- Sits on the back of the hand in a powered hand exoskeleton and carries the pivots of five arches that move the digits.
- Frame in mm: X to the fingertips, Y to the little finger, Z out of the hand.
- Wrist plate: flat seat at Z -8, X 193.2 to 216, Y -25.5 to 3. M2.5 screws from below at (196.5, -16), (196.5, -6.5), (211, -21), (211, -1.5).
- Finger arches: 3 mm shaft along Y at X 246.5, Z 3; arches 13 wide at Y ±9.5 and ±28.5, with 5.5 between bearing faces.
- Thumb arch, 13 wide, its middle at (206, -43.5, -42): 3 mm pin through that point, 15° from Z, its upper end toward the fingertips.
- Shaft and pin are each held by a knob with an M6 neck 5 long.
- Palm band 12 wide at X 257, Y ±28. Shell rests at Z -2.5, M2 screws at (266.5, ±19).
- Gloved hand: top at Z -6, 78 wide.
- Worst load: 5.5 N·m bending at X 211; 112 N on the band.
- 50 a year, indoors.

The shape curves round the hand and has pivots in two planes, so at fifty a year I print it in carbon-filled PLA. It lies on its side in the printer, so the beads run from the neck into the finger lugs instead of splitting there.

Over the hand it is a 3 mm saddle with turned-down sides. Toward the wrist it thickens into a neck. At the front screws the neck is 56 mm wide and 8 deep; less two insert holes that leaves 49 × 8, and 5.5 N·m makes about 10 MPa.

Each finger lug is 5.1 wide, 0.2 clear of the bearing faces on either side, and is bored 4.5 for a bush. The thumb pin gets three lugs: one inside the arch and two outside it, 13.6 apart, on a wing braced by a gusset. Threads in plastic would wear, so both knobs screw into M6 inserts; the boss for the finger shaft leaves 2 mm of wall round its insert. The band passes through two slots 13 × 2.

CAD program (CadQuery, mm):

```python
"""Hand plate. The saddle on the back of the hand, with the five arch pivots."""

import math
import cadquery as cq


def polar(radius, angle):
    return cq.Vector(radius * math.cos(math.radians(angle)), radius * math.sin(math.radians(angle)))


pin_d = 3
run_hole = pin_d + 0.05
play = 0.3  # between printed faces that move
link_width = 13
tongue_width = 7
bush_seat = 4.5
bush_flange = 0.75
knob_insert, knob_boss_r = (6, 7, 5), 5.5  # M6 heat-set insert: thread, outside, length
finger_pitch = 19
finger_y = [(k - 1.5) * finger_pitch for k in range(4)]
knuckle = cq.Vector(246.5, 3)
thumb_fall, thumb_offset = 15, -12.5
thumb_knuckle = cq.Vector(210, 43.5)
strap_width = 12
band_x, band_y, band_slot = 257, 28, 2  # between the thumb's web and the knuckles
tongue_sides, tongue_front = (-25.5, 3), 216
seat_rear = 193.2
seat_top = -8
neck_screws = [(196.5, -16), (196.5, -6.5), (211, -21), (211, -1.5)]  # ISO 4762 M2.5
neck_insert = (2.5, 3.5, 5.7)
hand_rear, hand_front, hand_top, hand_t = 221, 270, -2.5, 3
hand_radial, hand_ulnar = (-52, -27, 22), (43.5, -21, 12)  # side, lower edge, radius
hand_skirt, hand_notch = -15, (229, 248, -11)
neck_rear, neck_front, neck_top = seat_rear - 0.5, 238, 0
neck_side = [(neck_rear, seat_top), (tongue_front + 1, seat_top), (227, hand_top - hand_t), (neck_front, hand_top - hand_t), (neck_front, hand_top), (230, neck_top), (205, neck_top), (neck_rear, -1)]
neck_plan = [(neck_rear, tongue_sides[0]), (207, -39.5), (hand_rear, -39.5), (neck_front, -30), (neck_front, 24), (hand_rear, 24), (neck_rear, tongue_sides[1])]
lobe_r, lobe_gap, lobe_depth = 6, 2, 8
knuckle_lug_width, knuckle_lug_r, lug_foot = tongue_width - 2 * bush_flange - 0.4, 4.2, 4.3
thumb_fork = (link_width + 2 * play, 20)  # inside and outside of the two lugs that carry the thumb pin's ends
knuckle_knob_y, thumb_knob_offset = finger_y[-1] + link_width / 2 + 2 * play, thumb_fork[0] / 2  # where the knobs' bosses begin
wing_ends, wing_foot = [(204, 32.5), (229, 47)], -54
wing_rows = [(-42, 5), (-7, 0), (10, 0)]  # along the thumb's pins, and how much thicker it is there
front_screws = [(266.5, side * finger_pitch) for side in (-1, 1)]
screw_clear, screw_sink = 2.4, 4.6  # ISO 10642 M2
thumb_normal = cq.Vector(-math.sin(math.radians(thumb_fall)), 0, -math.cos(math.radians(thumb_fall)))
thumb_plane = cq.Plane(origin=thumb_normal * thumb_offset, xDir=cq.Vector(0, -1, 0).cross(thumb_normal), normal=thumb_normal)
finger_planes = [cq.Plane.named("XZ", (0, y, 0)) for y in finger_y]
knob_seats = [
    (cq.Vector(knuckle.x, knuckle_knob_y, knuckle.y), cq.Vector(0, 1, 0)),
    (thumb_plane.toWorldCoords(thumb_knuckle + cq.Vector(0, 0, thumb_knob_offset)), thumb_normal),
]


def rounded(corners):
    """A polygon of (u, v, corner radius)."""
    sketch = cq.Sketch().polygon([c[:2] for c in corners + corners[:1]])
    for u, v, r in corners:
        if r:
            sketch = sketch.vertices(cq.selectors.NearestToPointSelector((u, v, 0))).fillet(r).reset()
    return sketch


def back(t, low):
    """The section of the hand's back, t inside its outer face."""
    return rounded([(y0 + t, low, 0), (y1 - t, low, 0), (y1 - t, hand_top - t, r1 - t), (y0 + t, hand_top - t, r0 - t)])


def drilled(start, way, d, depth):
    return cq.Solid.makeCylinder(d / 2, depth, start, way)


def knuckle_lug(plane, base, thumb, low, high):
    """A lug around a knuckle pin, from low to high along the pin."""
    down, rise, heel, lean = (-60, 8, 9.5, 122) if thumb else (-90, 7, lug_foot, 95)
    foot = base + polar(rise, down)
    outline = [
        base + polar(knuckle_lug_r, down + 95),
        base + polar(knuckle_lug_r, down - lean),
        foot + polar(heel, down - 90),
        foot + polar(lug_foot, down + 90),
    ]
    eye = cq.Workplane(plane).workplane(offset=low).moveTo(base.x, base.y).circle(knuckle_lug_r).extrude(high - low)
    web = cq.Workplane(plane).workplane(offset=low).polyline(outline).close().extrude(high - low)
    return eye.union(web)


(y0, z0, r0), (y1, z1, r1) = hand_radial, hand_ulnar
notch_rear, notch_front, notch_top = hand_notch

# wing
a, b = (cq.Vector(*p) for p in wing_ends)
along = (b - a).normalized()
inward = cq.Vector(along.y, -along.x)
sections = []
for offset, extra in wing_rows:
    corners = [a - inward * extra, a + inward * hand_t, b + inward * hand_t, b - inward * extra]
    sections.append(cq.Wire.makePolygon([thumb_plane.toWorldCoords(p + cq.Vector(0, 0, offset)) for p in corners], close=True))
gusset = (
    cq.Workplane("XY", origin=(0, 0, hand_skirt))
    .polyline([(hand_rear, y0), (notch_rear, y0), (notch_rear, neck_plan[1][1]), (hand_rear, neck_plan[1][1])])
    .close()
    .extrude(-hand_skirt)
)
wing = (
    cq.Workplane(obj=cq.Solid.makeLoft(sections, True))
    .union(gusset)
    .intersect(cq.Workplane("YZ", origin=(neck_rear, 0, 0)).placeSketch(back(0.5, wing_foot)).extrude(notch_rear - neck_rear))
)

# back to the wrist plate's seat
neck = (
    cq.Workplane("XZ").polyline(neck_side).close().extrude(50, both=True)
    .intersect(cq.Workplane("XY").polyline(neck_plan).close().extrude(20, both=True))
)

# boss for the knuckle shaft's knob
boss = (
    cq.Workplane("XZ", origin=(0, knuckle_knob_y, 0))
    .center(knuckle.x, (knuckle.y + hand_top - hand_t) / 2)
    .slot2D(knuckle.y - hand_top + hand_t + 2 * knob_boss_r, 2 * knob_boss_r, 90)
    .extrude(-knob_insert[2])
)
plate = (
    cq.Workplane("YZ", origin=(hand_rear, 0, 0)).placeSketch(back(0, z0)).extrude(hand_front - hand_rear)
    .union(boss)
    .cut(cq.Workplane("YZ", origin=(hand_rear, 0, 0)).placeSketch(back(hand_t, z0)).extrude(hand_front - hand_rear))
)

radial = [(hand_rear, hand_skirt, 0), (notch_rear, hand_skirt, 0), (notch_rear, notch_top, 2), (notch_front, notch_top, 4), (notch_front, z0, 4), (hand_front, z0, 4), (hand_front, 0, 0)]
near, far = ((hand_rear + hand_front + side * lobe_gap) / 2 for side in (-1, 1))
ulnar = [(hand_rear, z1, lobe_r), (near, z1, lobe_r), (near, z1 + lobe_depth, 0.9), (far, z1 + lobe_depth, 0.9), (far, z1, lobe_r), (hand_front, z1, lobe_r), (hand_front, 0, 0)]
for side, outline in ((-1, radial), (1, ulnar)):
    kept = cq.Workplane("XZ").placeSketch(rounded([(hand_rear, 0, 0), *outline])).extrude(-side * 60)
    trim = (
        cq.Workplane("XZ")
        .polyline([(hand_rear - 1, -40), (hand_front + 1, -40), (hand_front + 1, 0), (hand_rear - 1, 0)])
        .close()
        .extrude(-side * 60)
        .cut(kept)
    )
    plate = plate.cut(trim)
plate = plate.union(neck).union(wing)

for plane in finger_planes:
    plate = plate.union(knuckle_lug(plane, knuckle, False, -knuckle_lug_width / 2, knuckle_lug_width / 2))
    start = plane.toWorldCoords(knuckle + cq.Vector(0, 0, -link_width / 2))
    plate = plate.cut(drilled(start, plane.zDir, bush_seat, link_width))

inner, outer = thumb_fork[0] / 2, thumb_fork[1] / 2
for low, high in ((-knuckle_lug_width / 2, knuckle_lug_width / 2), (inner, outer), (-outer, -inner)):
    plate = plate.union(knuckle_lug(thumb_plane, thumb_knuckle, True, low, high))
plate = plate.union(cq.Workplane(obj=drilled(*knob_seats[1], 2 * knob_boss_r, knob_insert[2])))
start = thumb_plane.toWorldCoords(thumb_knuckle + cq.Vector(0, 0, -outer))
plate = plate.cut(drilled(start, thumb_normal, run_hole, 2 * outer))

for seat in knob_seats:
    plate = plate.cut(drilled(*seat, *knob_insert[1:]))

# for the palm strap
strap_slots = (
    cq.Workplane("XY", origin=(0, 0, hand_top))
    .pushPoints([(band_x, side * band_y) for side in (-1, 1)])
    .rect(strap_width + 1, band_slot)
    .extrude(-hand_t)
    .edges("|Z")
    .fillet(0.5)
)
plate = plate.cut(strap_slots)

plate = plate.cut(cq.Workplane("XY", origin=(0, 0, seat_top)).pushPoints(neck_screws).circle(neck_insert[1] / 2).extrude(10))

# The hole of an M2 countersunk screw that goes in from below
countersunk = (
    cq.Workplane("XZ")
    .polyline([(0, 0), (screw_sink / 2, 0), (screw_clear / 2, (screw_sink - screw_clear) / 2), (screw_clear / 2, hand_t), (0, hand_t)])
    .close()
    .revolve(360, (0, 0), (0, 1))
)
for x, y in front_screws:
    plate = plate.cut(countersunk.translate((x, y, hand_top - hand_t)))

result = plate
```
